In a servo motor's holding brake, this piece ties the friction disc to the shaft while letting the disc slide 0.15 mm. It is pressed on a 10.52 mm seat, 6.5 mm long, against a shoulder. Measured from that shoulder, the disc lies between 3.05 and 6.55 mm, with an armature right behind it that doesn't turn and has a 13 mm hole. The disc's hole is 15.1 mm square with 2.05 mm corner radii and a 0.7 mm lead-in on both faces. The motor's peak of 1.13 N m may act against the shut brake. At assembly the disc lies loose, and can be 1.6 mm off centre. Yearly need: 20,000.

A square with a round bore is a shape that pressing and sintering gives without milling, so the hub is sintered steel, and only its bore is reamed, to 10.5 mm. That leaves a nominal 0.02 mm of grip on the seat.

The square is 15 mm across flats with 2 mm corners. It has 0.1 mm of play in the disc, enough to slide. At 1.13 N m each of the four corners presses with 1.13 / (4 x 0.0055) = 51 N.

The hub is 6 mm long and so ends 0.55 mm short of the armature, which it mustn't touch. Both ends taper over 0.75 mm, from a small step of 0.15 mm a side down to a 13.2 mm square. With the disc's own lead-in that catches a disc 0.9 + 0.7 = 1.6 mm off centre. As both ends are alike, the hub can't be pressed on the wrong way round. The bore has 0.3 mm chamfers.

The part in CadQuery (millimetres):

```python
"""Brake hub."""

import cadquery as cq

HUB_SEAT_D = 10.5
HUB_AF = 15
HUB_R = 2
HUB_L = 6
HUB_LEAD = 0.75
HUB_LAND = 0.15


def hub_square(length, play=0, z=0):
    return (
        cq.Workplane("XY", origin=(0, 0, z))
        .rect(HUB_AF + play, HUB_AF + play)
        .extrude(length)
        .edges("|Z")
        .fillet(HUB_R + play / 2)
    )


leads = hub_square(HUB_L, play=-2 * HUB_LAND).faces("<Z or >Z").edges().chamfer(HUB_LEAD)

hub = (
    hub_square(HUB_L - 2 * HUB_LEAD, z=HUB_LEAD)
    .union(leads)
    .faces(">Z")
    .workplane(origin=(0, 0, HUB_L))
    .hole(HUB_SEAT_D)
)
hub = hub.edges("%CIRCLE").filter(lambda edge: edge.radius() > HUB_R + 1).chamfer(0.3)

result = hub
```
